A servo's output turns this double arm, which pulls steering links at two or more radii between 9 and 15 mm on either side through 1.6 mm holes. It fits a steel spline of 25 teeth, Ø5.9, with 90° grooves to a root of Ø5.3, that runs 3.2 mm down from the shaft's tip to 0.3 mm above the case, and is held by an M3 × 6 screw with a Ø5.5 head into the shaft's end. Stall torque is 1.78 N m, customers swap arms often, grit is everywhere, and each of 1,500 kits a year holds one.

Moulding suits a part with 25 fine teeth inside: they are cut once, in the mould, and 1,500 a year carry a simple tool. PA6-GF30 is stiff enough and gives a push fit, 0.01 mm tight on the spline's flanks, that survives being swapped.

Holes at 7.5, 10.5, 13.5 and 16.5 mm give two radii in that range and one beyond each end. At the outermost the stall force is 1.78 / 0.0165 = 108 N. Bending at the innermost hole is then 108 × 9 = 972 N mm, where the arm is 8 mm wide and 1.8 thick: about 50 MPa, roughly half of what the damp nylon bears. The arm tapers outward with the bending, to a round tip of 2.4 mm radius.

The Ø9 hub leaves 1.5 mm round the socket and blends into the plate by 0.8 mm. It is 5.6 mm high, which lifts the links clear of the case. A recess 1 mm deep takes part of the screw's head.

The model, in FreeCAD:

```python
"""Two-arm horn, drawn hub up from the plate's outer face at z = 0; on the servo it is turned over, with the hub toward the case."""

import math
import FreeCAD as App
import Part
from FreeCAD import Vector

SPLINE_TEETH = 25
SPLINE_ROOT_D = 5.3
DRAFT = 1
HORN_T, HUB_D, HUB_H, HUB_SOCKET, HUB_HOLE, HUB_BLEND, HORN_EDGE = 1.8, 9, 5.6, 3.2, 3.2, 0.8, 0.3
HUB_PRESS, HUB_MAJOR_D, HUB_MINOR_D, HUB_LEAD_IN, HUB_RECESS_D, HUB_RECESS = 0.01, 6, 5.45, 0.1, 6, 1
LINK_HOLE, LINK_FIRST, LINK_PITCH, TIP_R = 1.6, 7.5, 3, 2.4
LONG_SPAN = 39
TWO_ARM_DISC = 13.4
EJECTOR_D = 3.8
EJECTOR_DEPTH = 0.1


def polar(radius, degrees):
    return radius * math.cos(math.radians(degrees)), radius * math.sin(math.radians(degrees))


def spline_outline(z, major, minor, press=0):
    """The standard 25-tooth servo spline between two diameters, with a tooth on +x; a horn's socket is tight on its flanks."""
    pitch, root = 360 / SPLINE_TEETH, SPLINE_ROOT_D - press
    land, foot = (pitch / 2 - 45 + math.degrees(math.asin(root / d / math.sqrt(2))) for d in (major, minor))
    tooth = [(minor / 2, -foot), (major / 2, -land), (major / 2, land), (minor / 2, foot)]
    points = [Vector(*polar(r, k * pitch + a), z) for k in range(SPLINE_TEETH) for r, a in tooth]
    return Part.Face(Part.makePolygon(points + points[:1]))


def toothed_lead_in(z, major, minor, size):
    """The cone that chamfers the upper mouth of a toothed hole, from beyond its major diameter across its teeth."""
    size += (major - minor) / 2
    return Part.makeCone(minor / 2 + size, minor / 2 - 0.1, size + 0.1, Vector(0, 0, z), Vector(0, 0, -1))


def arms_outline(span, root_w, disc_d=HUB_D, blend=0.6):
    """Two arms that taper from root_w at the axis to a round tip."""
    tip = span / 2 - TIP_R
    lean = math.degrees(math.asin((root_w / 2 - TIP_R) / tip))
    normal = Vector(*polar(1, 90 - lean), 0)
    along = Vector(*polar(1, -lean), 0)

    # the blend between the disc and an arm's flank
    reach = math.sqrt((disc_d / 2 + blend) ** 2 - (root_w / 2 + blend) ** 2)
    centre = normal * (root_w / 2 + blend) + along * reach
    outward = centre * (1 / centre.Length)
    on_disc = outward * (disc_d / 2)
    middle = centre - (normal + outward).normalize() * blend
    on_flank = centre - normal * blend
    on_tip = Vector(tip, 0, 0) + normal * TIP_R

    def at(p, sx, sy):
        return Vector(sx * p.x, sy * p.y, 0)

    # anticlockwise, one half turn at a time from the lower side of an arm's tip
    curves = []
    for s in (1, -1):
        curves += [
            Part.Arc(at(on_tip, s, -s), Vector(s * span / 2, 0, 0), at(on_tip, s, s)),
            Part.LineSegment(at(on_tip, s, s), at(on_flank, s, s)),
            Part.Arc(at(on_flank, s, s), at(middle, s, s), at(on_disc, s, s)),
            Part.Arc(at(on_disc, s, s), Vector(0, s * disc_d / 2, 0), at(on_disc, -s, s)),
            Part.Arc(at(on_disc, -s, s), at(middle, -s, s), at(on_flank, -s, s)),
            Part.LineSegment(at(on_flank, -s, s), at(on_tip, -s, s)),
        ]
    return Part.Face(Part.Wire([c.toShape() for c in curves]))


def arm_holes(count, holes):
    return [polar(LINK_FIRST + n * LINK_PITCH, k * 360 / count) for k in range(count) for n in range(holes)]


def horn(outline, holes, hole_d, ejectors=()):
    """The hub's socket is a push fit on the standard 25-tooth servo spline."""
    part = outline.extrude(Vector(0, 0, HORN_T))
    part = part.makeFillet(HORN_EDGE, [e for e in part.Edges if abs(e.CenterOfMass.z - HORN_T) < 1e-4])

    hub_h = HUB_H - HORN_T
    hub = Part.makeCone(HUB_D / 2 + hub_h * math.tan(math.radians(DRAFT)), HUB_D / 2, hub_h, Vector(0, 0, HORN_T))
    part = part.fuse(hub).removeSplitter()
    part = part.makeFillet(HUB_BLEND, [e for e in part.Edges
                                       if len(e.Vertexes) == 1 and abs(e.CenterOfMass.z - HORN_T) < 1e-4])
    part = part.makeFillet(HORN_EDGE, [e for e in part.Edges if abs(e.CenterOfMass.z - HUB_H) < 1e-4])

    socket = spline_outline(HUB_H, HUB_MAJOR_D, HUB_MINOR_D, HUB_PRESS)
    part = part.cut(socket.extrude(Vector(0, 0, -HUB_SOCKET)))
    part = part.cut(toothed_lead_in(HUB_H, HUB_MAJOR_D, HUB_MINOR_D, HUB_LEAD_IN))
    part = part.cut(Part.makeCylinder(HUB_HOLE / 2, HUB_H))
    part = part.cut(Part.makeCylinder(HUB_RECESS_D / 2, HUB_RECESS))
    for x, y in holes:
        part = part.cut(Part.makeCylinder(hole_d / 2, HORN_T, Vector(x, y, 0)))
    for x, y in ejectors:  # the shallow seats of the mould's ejectors
        part = part.cut(Part.makeCylinder(EJECTOR_D / 2, EJECTOR_DEPTH, Vector(x, y, HORN_T - EJECTOR_DEPTH)))
    return part.removeSplitter()


holes = arm_holes(2, 4)

result = horn(arms_outline(LONG_SPAN, 10.4, TWO_ARM_DISC), holes, LINK_HOLE, holes[1::2])
Part.show(result)
```
